Two of a toy quadcopter's four propellers turn anticlockwise, seen from above. This is that propeller; the datum is its hub's lower end.

1. Give about 51 g of thrust at 4,550 rpm for 6.5 mN m.
2. The shaft is 1.96 mm across and ends 9 mm up. Its top 4 mm has a flat 0.6 mm from the axis. A 1.3 mm hole crosses it at 7 mm, square to the flat, for a 1.2 x 5 mm thread-forming screw with a 2.3 mm head.
3. A fixed bearing tube ends 0.6 mm below the datum. Guard spokes lie below the datum out to 45 mm radius, then rise to a rim 80 mm from the axis; at 72 mm radius their tops are 5.3 mm above the datum.
4. A push-in cap, 4.6 mm across and 2.6 mm deep, closes the hub's top.
5. It hits walls and fingers. Customers replace it with a screwdriver.
6. 200,000 a year, plus spares.

Low speed and good thrust call for a large diameter, so two blades reach 72 mm from the axis, about 8 mm short of the rim. PP bends in a crash and does little harm; the tips are rounded too.

The chord narrows from 22.9 mm near the root to 13.8 mm at the tip. The blade angle falls from about 26 to 10 degrees, because the tip moves faster. Thickness drops from 0.95 to 0.7 mm. Thrust is to be tested.

The hub is 15 mm tall and lifts the blades over the spokes. Its bore is blind and D-shaped: it bottoms on the shaft's end and turns to the flat, so the screw holes line up by themselves. The flat takes the torque and the screw only the thrust. The screw's head sits in a recess in the hub.

Above the bore the hub is hollow, with a grooved seat for the cap. The cross hole needs one side core; the rest parts vertically, though the cap's groove, 0.1 mm deep, has to spring off its core.

The model, in build123d:

```python
"""Propeller anticlockwise. Its origin is the hub's lower end; SHAFT_TOP, FLAT_Z and CROSS_Z count from a level PROP_Z (12 mm) below that."""

import math
from build123d import *

DRAFT = 0.75
SOFT_PRESS = 0.09
LEAD_IN = 0.3
SHAFT_D = 2
RUNNING = 0.04
SHAFT_TOP = 21
FLAT_Z, FLAT_V = 17, 0.6  # the flat clocks the propeller and carries its torque
CROSS_Z = 19
PIN_SCREW_HEAD = 2.3
PIN_PILOT = 0.9
PIN_SEAT = 2.1
SLIP = 0.1  # the bore's flat starts this far above the shaft's; half of it widens the web past the blade's outline
PROP_Z, PROP_R, HUB_H, HUB_D, HUB_FOOT_D, HUB_NECK_Z, HUB_FLARE = 12, 72, 15, 8.2, 6, 11.6, 30
BLADE_ROOT, BLADE_KNEE, TIP_ROUND = (1.5, -3.3, 2.5), 18, 3.5
BLADE_LEAD, BLADE_TRAIL = (-5.8, -7), (14.8, 6.6)  # edges at the knee and at the tip
BLADE = [(1, 14.1, 11, 1.2), (18, 14.1, 10, 0.95), (36, 14.1, 7, 0.8), (54, 14, 4.4, 0.7), (74, 13.8, 2.2, 0.7)]  # radius, height of the nose, drop, thickness
BLADE_CAMBER, BLADE_EDGE = 0.06, 0.6
CAP_D = 4.6
CAP_DEPTH = 2.6
CAP_BEAD, CAP_BEAD_Z, CAP_BEAD_R = 0.06, 0.8, 0.6  # ring that keeps the cap in
HUB_CORE_D, HUB_FLOOR, HUB_VENT = 3.9, 1, 1  # hollow under the cap; the floor below it seats on the shaft's end
SLOPE = math.tan(math.radians(DRAFT))
SHAFT_SEAT = SHAFT_TOP - PROP_Z


def pillar(d, root, end, at=(0, 0)):
    """A drafted boss or core pin: d across at its free end, wider towards its root."""
    height = abs(end - root)
    return Solid.make_cone(d / 2 + SLOPE * height, d / 2, height, Plane((*at, root), z_dir=(0, 0, end - root)))


def rod(d, z0, z1, at=(0, 0)):
    return Solid.make_cylinder(d / 2, abs(z1 - z0), Plane((*at, min(z0, z1))))


def mouth(d, z, inward, size=LEAD_IN, at=(0, 0)):
    """The lead-in of a hole that starts at z and runs up (1) or down (-1)."""
    return Solid.make_cone(d / 2 + size, d / 2 - 0.05, size + 0.05, Plane((*at, z), z_dir=(0, 0, inward)))


def blade_line(row, hand, lift=0):
    """Points across the blade at one row of BLADE: its camber line (0), its back (1) or its face (-1)."""
    r, nose, drop, thick = row
    f = (max(r, BLADE_KNEE) - BLADE_KNEE) / (PROP_R - BLADE_KNEE)
    lead, trail = (a + (b - a) * f for a, b in (BLADE_LEAD, BLADE_TRAIL))
    slant, points = math.hypot(1, drop / (trail - lead)), []
    for t in (-0.05, 0.12, 0.3, 0.5, 0.75, 1.05):
        arch = 4 * t * (1 - t)
        z = nose - drop * t + BLADE_CAMBER * (trail - lead) * arch * (drop / BLADE[1][2]) ** 0.5
        z += lift * slant * (BLADE_EDGE + (thick - BLADE_EDGE) * arch * (1.25 - 0.5 * t)) / 2
        points.append(Vector(r, -hand * (lead + (trail - lead) * t), z))
    return points


def cap_bead(z):
    """The ring round the cap, and its groove in the hub."""
    return Solid.make_torus(CAP_D / 2 + CAP_BEAD - CAP_BEAD_R, CAP_BEAD_R, Plane.XY.offset(z + CAP_BEAD_Z))


hand = 1

sections = []
for row in BLADE:
    back, face = blade_line(row, hand, 1), blade_line(row, hand, -1)
    sections.append(Wire([Edge.make_spline(back, parameters=[abs(p.Y - back[0].Y) for p in back]), Edge.make_line(back[-1], face[-1]),
                          Edge.make_spline(face[::-1], parameters=[abs(p.Y - face[-1].Y) for p in face[::-1]]), Edge.make_line(face[0], back[0])]))
root, root_lead, root_trail = BLADE_ROOT
corners = [(root, root_lead), (BLADE_KNEE - 4, BLADE_LEAD[0]), (PROP_R - 0.3, BLADE_LEAD[1]), (PROP_R - 0.3, BLADE_TRAIL[1]), (BLADE_KNEE, BLADE_TRAIL[0]), (root + 1, root_trail), (root, root_trail)]
with BuildPart() as blade:
    add(Solid.make_loft(sections))
    with BuildSketch() as plan:
        Polygon(*[(r, -hand * c) for r, c in corners][::-hand], align=None)
        fillet(plan.vertices().group_by(Axis.X)[-1], TIP_ROUND)
        fillet(plan.vertices().filter_by_position(Axis.X, BLADE_KNEE - 5, BLADE_KNEE + 1), 2)
    extrude(amount=2 * HUB_H, dir=(0, 0, 1), mode=Mode.INTERSECT)
camber, neck, column = blade_line(BLADE[0], hand), HUB_FOOT_D / 2 + SLOPE * HUB_NECK_Z, pillar(HUB_D, 0, HUB_H)
with BuildPart() as web:  # fills the room between the blade's root and the hub's head
    with BuildSketch(Plane.YZ):
        Polygon(*[(p.Y, p.Z) for p in camber], (camber[-1].Y, HUB_H - 1), (camber[1].Y, HUB_H - 1), align=None)
    extrude(amount=HUB_D, dir=(1, 0, 0))
    extrude(offset(plan.sketch, SLIP / 2, kind=Kind.INTERSECTION, mode=Mode.PRIVATE), amount=HUB_H, dir=(0, 0, 1), mode=Mode.INTERSECT)
with BuildPart() as bore:  # blind and D-shaped: the hub sets its own height and angle for the cross screw
    add(rod(SHAFT_D, 0, SHAFT_SEAT))
    with BuildSketch(Plane.YZ):
        flat, start = -FLAT_V - RUNNING / 2, FLAT_Z - PROP_Z + SLIP
        Polygon((-SHAFT_D / 2, start), (flat, start + 0.5), (flat, SHAFT_SEAT), (-SHAFT_D / 2, SHAFT_SEAT), align=None)
    extrude(amount=SHAFT_D, both=True, mode=Mode.SUBTRACT)
with BuildPart() as propeller:
    with BuildSketch(Plane.XZ):
        Polygon((0, 0), (HUB_FOOT_D / 2, 0), (neck, HUB_NECK_Z), (neck + (HUB_H - HUB_NECK_Z) * math.tan(math.radians(HUB_FLARE)), HUB_H), (0, HUB_H), align=None)
    revolve(axis=Axis.Z)
    with PolarLocations(0, 2):
        add(web.part)
    add(column, mode=Mode.INTERSECT)
    fillet(propeller.edges().sort_by(Axis.Z)[-1], 0.5)
    with PolarLocations(0, 2):
        add(blade.part)
    add([bore.part, mouth(SHAFT_D, 0, 1), rod(HUB_VENT, SHAFT_SEAT, HUB_H), pillar(HUB_CORE_D, HUB_H, SHAFT_SEAT + HUB_FLOOR)], mode=Mode.SUBTRACT)
    add([rod(CAP_D - SOFT_PRESS, HUB_H - CAP_DEPTH, HUB_H + 1), mouth(CAP_D - SOFT_PRESS, HUB_H, -1), cap_bead(HUB_H - CAP_DEPTH)], mode=Mode.SUBTRACT)
    for d, start in ((PIN_PILOT, -HUB_D), (PIN_SCREW_HEAD + 0.3, PIN_SEAT)):  # cross screw
        with BuildSketch(Plane.XZ.offset(start)):
            with Locations((0, CROSS_Z - PROP_Z)):
                Circle(d / 2)
        extrude(amount=2 * HUB_D, mode=Mode.SUBTRACT)

result = propeller.part
```
